- Anchors two cables inside a robot's wrist, so that no pull or twist reaches the motor winding or the encoder.
- Datum: the wrist's axis. Room: a round bore of 136. From 18 above the brake's face, the pin that closes the wrist narrows it to 124.
- Sits on a brake, 87 diameter. Three M4 screws on a 72 circle pass through this part and the brake.
- An encoder, 44 diameter and 14 high, stands on the same face, on the axis. It must come off without disturbing the brake.
- Cable clamp to be carried: 14 × 36 × 16 high, two M4 × 20 screws 28 apart.
- An 8 mm cable runs down past the brake, 49 from the axis and midway between two of the brake's screws.
- Allow 50 N of cable pull. 20 a year.

The clamp is 36 long and won't fit between encoder and brake rim, so the part must reach out over the brake. I make it a flat disc of 128, which leaves 4 all round in the bore. A 48 hole clears the encoder by 2, so that can be lifted out alone.

The clamp stands radially with its middle 43 from the axis, almost over the brake's rim. It clears the encoder by 3, and its load goes nearly straight down into the brake. Its top, 20.8 above the brake, stands inside the pin's 124, where its outer corners have only 0.6 to spare: push it toward the encoder while its screws are tightened. Its two threads are tapped right through 4.76 sheet. The M4 × 20 screws reach 4 into them, so they never touch the brake below.

One side is cut off straight, 30 from the axis, so the 8 mm cable drops past with 15 to spare. The three brake screws hold the deck too, so it needs none of its own. Laser-cut S235 with drilled and tapped holes is enough.

The model, in FreeCAD:

```python
"""Wrist deck."""

import math
import FreeCAD as App
import Part
from FreeCAD import Vector


def sin(angle):
    return math.sin(math.radians(angle))


def cos(angle):
    return math.cos(math.radians(angle))


def ring(circle, count, start=0.0, x=0.0):
    return [(x + circle / 2 * cos(start + 360 * k / count), circle / 2 * sin(start + 360 * k / count)) for k in range(count)]


def drill(piece, at, d, depth):
    holes = [Part.makeCylinder(d / 2, depth + 2, Vector(x, y, -1)) for x, y in at]
    return piece.cut(holes)


ENCODER_D = 44
BRAKE_BOLTS = ring(72, 3, 60)
CLAMP_HOLES = [(0, -14), (0, 14)]
WRIST_DECK_D, WRIST_DECK_FLAT, WRIST_DECK_SHEET, DECK_CLAMP_Y = 128, 30, 4.76, -43
WRIST_DECK_HOLES = 4.5  # M4 clearance
WRIST_DECK_THREADS = 4  # M4 tapped


def make_wrist_deck():
    deck = Part.makeCylinder(WRIST_DECK_D / 2, WRIST_DECK_SHEET)
    # the motor's cable goes down past this edge
    deck = deck.cut(Part.makeBox(WRIST_DECK_D, 2 * WRIST_DECK_D, WRIST_DECK_SHEET + 2,
                                 Vector(WRIST_DECK_FLAT, -WRIST_DECK_D, -1)))
    corners = [e for e in deck.Edges
               if e.CenterOfMass.x > 0 and abs(e.CenterOfMass.z - WRIST_DECK_SHEET / 2) < 0.01]
    deck = deck.makeFillet(6, corners)
    deck = drill(deck, [(0, 0)], ENCODER_D + 4, WRIST_DECK_SHEET)
    deck = drill(deck, BRAKE_BOLTS, WRIST_DECK_HOLES, WRIST_DECK_SHEET)
    return drill(deck, [(x, DECK_CLAMP_Y + y) for x, y in CLAMP_HOLES], WRIST_DECK_THREADS, WRIST_DECK_SHEET)


result = make_wrist_deck()
Part.show(result)
```
